Behind this panel lie the power supplies and drives of a wall printer, and it comes off for service. It closes a cabinet opening that spans y −165 to 40 and z 85 to 675 (mm, along the track from the mast's centre and up from the deck), with M4 threads beside it at y −173 and 48, z 100, 380 and 660. A 60 mm fan sits inside at (−100, 150), on a 50 mm square of M4, and blows inwards, so the warm air needs a way out near the top. Two cable glands pass through at z 530: M12 at y −140 and M16 at y −112. An earth wire ends on an M4 screw at (−156, 260). Fingers must not reach the fan; 300 are needed a year.

A flat sheet is enough here, because six screws hold it against the cabinet's wall. I use 1.2 mm DC01, 237 x 610 mm, which laps the opening by 16 mm at the sides, where the screws are, and 10 mm at top and bottom.

Seven slots of 40 x 4 mm let air in over the fan, about 1100 mm². Fifteen slots of 50 x 4 mm at the top let it out, about 2950 mm², so the outlet doesn't throttle the fan. At 4 mm wide they keep fingers out.

The gland holes are 12.2 and 16.2 mm. The glands are held by nuts, so the thin sheet needs no thread.

All of this is one laser cut with no bend. The panel is powder coated, except for a masked pad round the earth screw, where the lug's washer must meet bare steel.

The part in CadQuery (millimetres):

```python
"""Service panel."""

import cadquery as cq

CLEARANCE = 4.5  # M4
CAB_X = 60
WALL = 1.2
HATCH = (-165, 40, 85, 675)
PANEL_SCREWS = [(y, z) for y in (HATCH[0] - 8, HATCH[1] + 8) for z in (100, 380, 660)]
PANEL_EARTH_SCREWS = [(-156, 260)]
GLANDS_AT = [(y, 530) for y in (-140, -112)]
GLANDS = {"Gland": 12, "Split gland": 16}  # for the tablet's supply, and for its USB lead with moulded plugs
FAN_AT = (CAB_X, -100, 150)
FAN_SCREWS = [(FAN_AT[1] + y, FAN_AT[2] + z) for y in (-25, 25) for z in (-25, 25)]

panel = (
    cq.Workplane("YZ", origin=(CAB_X, 0, 0))
    .moveTo((HATCH[0] + HATCH[1]) / 2, (HATCH[2] + HATCH[3]) / 2)
    .rect(HATCH[1] - HATCH[0] + 32, HATCH[3] - HATCH[2] + 20)
    .extrude(WALL)
    .edges("|X")
    .fillet(5)
)

# air in at the fan and out at the top
air_in = cq.Workplane("YZ", origin=FAN_AT).rarray(1, 7, 1, 7).slot2D(40, 4).extrude(WALL)
air_out = cq.Workplane("YZ", origin=(CAB_X, -62, 625)).rarray(60, 8, 3, 5).slot2D(50, 4).extrude(WALL)
panel = panel.cut(air_in).cut(air_out)

for d, place in zip(GLANDS.values(), GLANDS_AT):
    panel = panel.pushPoints([place]).circle((d + 0.2) / 2).cutThruAll()

result = (
    panel.pushPoints(PANEL_SCREWS + FAN_SCREWS + PANEL_EARTH_SCREWS)
    .circle(CLEARANCE / 2)
    .cutThruAll()
)
```
